Front undercarriage for a 40 kg vertical-landing aircraft: both front legs, with their springing.

Datum is the centre of the mounting face, x forward, z up. Four pads, 13 across, bear on the part from above on a 44×84 pattern (84 across the aircraft), each with an M5 bolt. The body above them is 70 long and 110 wide. Level ground lies at z −243.

The centre of gravity is 254 behind the datum. A 610 mm propeller turns 509 ahead, and its tips pass 69 above the ground when the aircraft stands; they must never touch. The worst landing is level at 1.5 m/s with the rotors off, and 24 kg of the mass comes down on these legs.

Grass, mud and stones are normal. Make it replaceable with hand tools. We need 60 a year.

Legs and spring can be one strip, so there is no joint to wear. I cut it by laser from 8 mm aluminium 7075 in the soft temper O, bend it once a side, have it hardened to T6, and paint it.

Standing, as drawn, the legs slope down at 43° to feet 353 mm out. Bending along the whole strip, also between the bolts, gives each foot about 11 N/mm at first, so the 118 N that each carries when standing takes up 11 mm. The strip must therefore be bent to about 45½°, not to the 43° drawn. In a landing the feet slide some 50 mm outward, which lengthens the lever from 301 to 351 mm and softens the spring. So 24 kg at 1.5 m/s stops in about 66 mm, at 600 N a foot: 27 J of motion and 16 J of weight, equal to 0.54 × 1,200 N × 0.066 m, a little over half because the spring softens. The first 11 mm only bring it to standing height, so the propeller keeps 69 − 55 = 14 mm, which is thin; the softer rear legs sink further, which lifts the nose and adds to it. Bent only to 43°, the strip would leave barely 2 mm. The bolt line is weakest, 70 mm wide less two 5.5 mm holes: 6 × 600 × 351 / (59 × 8²) = 335 MPa, against a yield near 500.

Each blade tapers from 58 to 30 mm, as the bending fades toward the foot. The feet sweep 80 mm forward and stand 334 mm ahead of the centre of gravity, against nosing over.

The 48 mm inside radius stretches the outer face by 4/52 = 7.7%. It is six times the thickness, and in T6 this plate needs eight to nine, or it may crack. That is why it is bent soft and hardened afterwards; first bends are still checked for cracks.

The part in FreeCAD (millimetres):

```python
"""Leg bow."""

import math

import FreeCAD as App
import Part
from FreeCAD import Vector

BLOCK = (70, 110)  # the body above the pads: length, width
LEG_Z = 243
LEG_KNEE, LEG_ANGLE, LEG_SWEEP = 82, 43, 80


class Bow:
    def __init__(self, thick, bend, root, knee, foot):  # the last three are widths
        self.thick = thick
        self.bend = bend
        self.root = root
        self.knee = knee
        self.foot = foot


FRONT_BOW = Bow(8, 48, 70, 58, 30)
LEG_BOLTS = (44, 84)
LEG_TOE = 6


def grid(dx, dy):
    return [(i * dx / 2, j * dy / 2) for i in (-1, 1) for j in (-1, 1)]


def outline(points):
    corners = [Vector(*p) for p in points]
    return Part.Face(Part.makePolygon(corners + corners[:1]))


def leg_middle(bow):
    half = [(bow.root / 2, BLOCK[1] / 2), (bow.knee / 2, LEG_KNEE)]
    half = [(x, -y) for x, y in half[::-1]] + half
    return half + [(-x, y) for x, y in half[::-1]]


def leg_blade(bow):
    """From the end of the bend: x forward, y down the leg."""
    long = (LEG_Z - bow.thick - bow.bend * (1 - math.cos(math.radians(LEG_ANGLE)))) / math.sin(math.radians(LEG_ANGLE))
    return [(-bow.knee / 2, 0), (bow.knee / 2, 0), (LEG_SWEEP + bow.foot / 2, long), (LEG_SWEEP - bow.foot / 2, long)]


def make_leg_bow(bow):
    """A spring, drawn as it stands under the aircraft, loaded; it is bent to about 45.5 degrees, not 43. z = 0 is its underside, 8 below the datum. With 24 kg on it, it takes a level sink of 1.5 m/s with the lift cut, three times the autopilot's rate,
    at about 335 MPa and with about 14 of the propeller's 69 of ground clearance left; standing, it also clears at 3 degrees nose down."""
    bend = (Vector(0, LEG_KNEE, -bow.bend), Vector(-1, 0, 0))
    x = bow.knee / 2
    section = outline([(-x, LEG_KNEE, 0), (-x, LEG_KNEE, bow.thick), (x, LEG_KNEE, bow.thick), (x, LEG_KNEE, 0)])
    knee = section.revolve(*bend, LEG_ANGLE)

    points = leg_blade(bow)
    long = points[-1][1]
    blade = outline(points).extrude(Vector(0, 0, bow.thick))
    toe = [e for e in blade.Edges if abs(e.Length - bow.thick) < 1e-4 and abs(e.CenterOfMass.y - long) < 1e-4]
    blade = blade.makeFillet(LEG_TOE, toe)
    blade = blade.translated(Vector(0, LEG_KNEE, 0)).rotated(*bend, LEG_ANGLE)

    leg = knee.fuse(blade)
    other_leg = leg.mirror(Vector(0, 0, 0), Vector(0, 1, 0))

    middle = outline(leg_middle(bow)).extrude(Vector(0, 0, bow.thick))
    holes = [Part.makeCylinder(5.5 / 2, bow.thick + 2, Vector(x, y, -1)) for x, y in grid(*LEG_BOLTS)]
    middle = middle.cut(holes)
    return middle.multiFuse([leg, other_leg]).removeSplitter()


result = make_leg_bow(FRONT_BOW)
Part.show(result)
```
